The operator charges a breaker's spring with a steel lever in a pocket of the front cover. The lever needs a grip. Positions are (rearward, up) in mm from the lever's pivot, lever upright.

- The lever's arm is 5 mm thick. Its front edge runs through (-52, 144), (-61, 41) and (-50, 8); its rear edge through (-39, 144) and (-39, 66).
- Two cross pins, diameter 4 and 18 mm long, are pressed into the arm at (-48, 58) and (-46, 123).
- A hand pulls forward with up to 250 N; the lever swings 56°.
- No steel edge may face the hand, from the arm's top down to 30 mm below the pivot.
- The pocket is 26 mm wide, centred on the arm, and narrows to a 23 mm slot behind. The cover's face is 70 mm ahead of the pivot.
- Flame-retardant, as it sits in switchgear.
- Yearly need 20,000.

A channel open to the rear can be pushed over the arm from the front and covers its front edge in one piece. I mould it in flame-retardant glass-filled nylon, 18 mm wide with 2.5 mm walls. It clears the pocket by almost 4 mm a side and the slot by more than 2, and at rest stays 2 mm behind the cover's face. Its top ends 9.5 mm above the arm; its lower end sweeps back to 35 mm below the pivot.

The arm has to enter from the rear, so no wall can close the channel there, and the fingers that pull lie across its rims. The arm's rear edge stands only 2 mm inside them. Into an open gap of 13 mm, a fingertip 16 mm across would sink over 3 mm and land on the steel.

So ribs fill the hollow on both sides of the arm, right back to the rims: a pair 53 mm above the pivot, then one every 4 mm from 63 to 147 mm. They leave a slot of 5.4 mm, and less than 3 mm from rib to rib; the same fingertip sinks only 0.6 mm. Flesh that a hard pull squeezes deeper meets the flat of the arm's edge first, as its corners lie 0.2 mm beside the ribs.

The pull goes through the two pins. A hand level with the upper one puts all 250 N on its two wall bearings of 4 x 2.5 mm: about 13 MPa.

The arm is only 5 mm thick in a hollow of about 13 mm, so the grip would rock. The same ribs close to about 5 mm at the arm's front edge and hold it. They open slightly toward the rear, as both the mould's core and the assembly need. Slides form the pin holes, and the gate is at the lower tip. The upper pin passes through a pair of ribs, so its slides reach into the core and draw before it.

The part in build123d (millimetres):

```python
"""Handle grip. A channel that opens rearward; its ribs grip the arm, and keep the fingers off the arm's rear edge.

x = 0 is the middle of the arm, y runs rearward from the cover's face and z up from the breaker's feet: the lever's pivot lies at y = 70, z = 112."""

from math import acos, atan2, cos, degrees, dist, radians, sin
from build123d import *

def polar(start, length, angle):
    return (start[0] + length * cos(radians(angle)), start[1] + length * sin(radians(angle)))


def heading(start, end):
    return degrees(atan2(end[1] - start[1], end[0] - start[0]))


def row(count, pitch, middle=0):
    return [middle + (k - (count - 1) / 2) * pitch for k in range(count)]


HANDS = (-1, 1)
DRAFT = 0.5
HANDLE_T = 5
GRIP_W, GRIP_WALL, GRIP_PIN_D, GRIP_PINS = 18, 2.5, 4, [(22, 170), (24, 235)]
GRIP_FACE, GRIP_BACK = [(12, 265.5), (2, 153), (11, 122), (28, 96), (44, 77)], [(44, 81), (33, 104)]
GRIP_RIBS = [165, *row(22, 4, 217)]  # close together along the arm's straight rear edge


def across(x, way=1):
    return Plane(origin=(x, 0, 0), x_dir=(0, 1, 0), z_dir=(way, 0, 0))


def facing(y, way=1):
    return Plane(origin=(0, y, 0), x_dir=(1, 0, 0), z_dir=(0, way, 0))


def rects(plane, *spans, r=0):
    """Rectangles, each (from, to, from, to)."""
    with BuildSketch(plane) as sketch:
        for u0, u1, v0, v1 in spans:
            with Locations(((u0 + u1) / 2, sum(plane.y_dir) * (v0 + v1) / 2)):
                if r:
                    RectangleRounded(abs(u1 - u0), abs(v1 - v0), r)
                else:
                    Rectangle(abs(u1 - u0), abs(v1 - v0))
    return sketch.sketch


def discs(plane, d, *centres):
    with BuildSketch(plane) as sketch:
        with Locations(*[(u, sum(plane.y_dir) * v) for u, v in centres or [(0, 0)]]):
            Circle(d / 2)
    return sketch.sketch


def outline(plane, *corners):
    """A taut line, anticlockwise, round corners (u, v) and circles (u, v, radius); a negative radius is hollow."""
    up = round(sum(plane.y_dir))
    eyes = [((c[0], up * c[1]), c[2] if len(c) > 2 else 0) for c in corners][::up]
    pairs = list(zip(eyes, eyes[1:] + eyes[:1]))
    normals = [heading(a, b) - degrees(acos((ra - rb) / dist(a, b))) for (a, ra), (b, rb) in pairs]
    with BuildSketch(plane) as sketch:
        with BuildLine():
            for ((a, ra), (b, rb)), normal, following in zip(pairs, normals, normals[1:] + normals[:1]):
                Line(polar(a, ra, normal), polar(b, rb, normal))
                if rb:
                    bend = (following - normal) % 360 if rb > 0 else -((normal - following) % 360)
                    ThreePointArc(polar(b, rb, normal), polar(b, rb, normal + bend / 2), polar(b, rb, following))
        make_face()
    return sketch.sketch


def drafted(sketch, depth, angle=DRAFT):
    """The sketch's faces extruded with draft, narrowing as they go."""
    planes = [Plane(face) for face in sketch.faces()]
    return [plane.location * Solid.extrude_taper(plane.location.inverse() * face, (0, 0, depth), angle) for plane, face in zip(planes, sketch.faces())]


def taper(depth, angle=DRAFT):
    """What a drafted wall leans over this depth."""
    return depth * sin(radians(angle))


def grown(span, by):
    return (span[0] - by, span[1] + by, span[2] - by, span[3] + by)


wall, back, top, mouth = GRIP_WALL, GRIP_BACK[1][0], GRIP_FACE[0][1], facing(GRIP_FACE[-1][0], -1)
hollow = [(y + wall, z + rise) for (y, z), rise in zip(GRIP_FACE[:4], (0, 0.3, 1, 1.5))]
width = grown((-GRIP_W / 2, GRIP_W / 2, 0, top), taper(GRIP_FACE[-1][0] - GRIP_PINS[0][0]))
with BuildPart() as channel:
    extrude(outline(across(0), *hollow, GRIP_BACK[0], (50, GRIP_BACK[0][1]), (50, top)), GRIP_W, both=True)
    add(drafted(rects(mouth, grown(width, -wall)), 44), mode=Mode.INTERSECT)
    fillet([edge for edge in channel.edges() if abs(edge.center().X) > 1 and edge.center().Y < GRIP_BACK[0][0] - 1], 0.8)
    # the ribs run back past the rims, where the grip's outline ends them
    ribs = [(hand * (HANDLE_T / 2 - taper(6)), hand * GRIP_W, *row(2, 1.7, z)) for hand in HANDS for z in GRIP_RIBS]
    add(drafted(rects(facing(GRIP_FACE[1][0]), *ribs), back), mode=Mode.SUBTRACT)
with BuildPart() as grip:
    extrude(outline(across(0), (GRIP_FACE[0][0], top + 1), *GRIP_FACE[1:], *GRIP_BACK, (back, top + 1)), GRIP_W, both=True)
    add(drafted(rects(mouth, width), 44), mode=Mode.INTERSECT)
    add(channel.part, mode=Mode.SUBTRACT)
    extrude(discs(across(0), GRIP_PIN_D, *GRIP_PINS), GRIP_W, both=True, mode=Mode.SUBTRACT)

result = grip.part
```
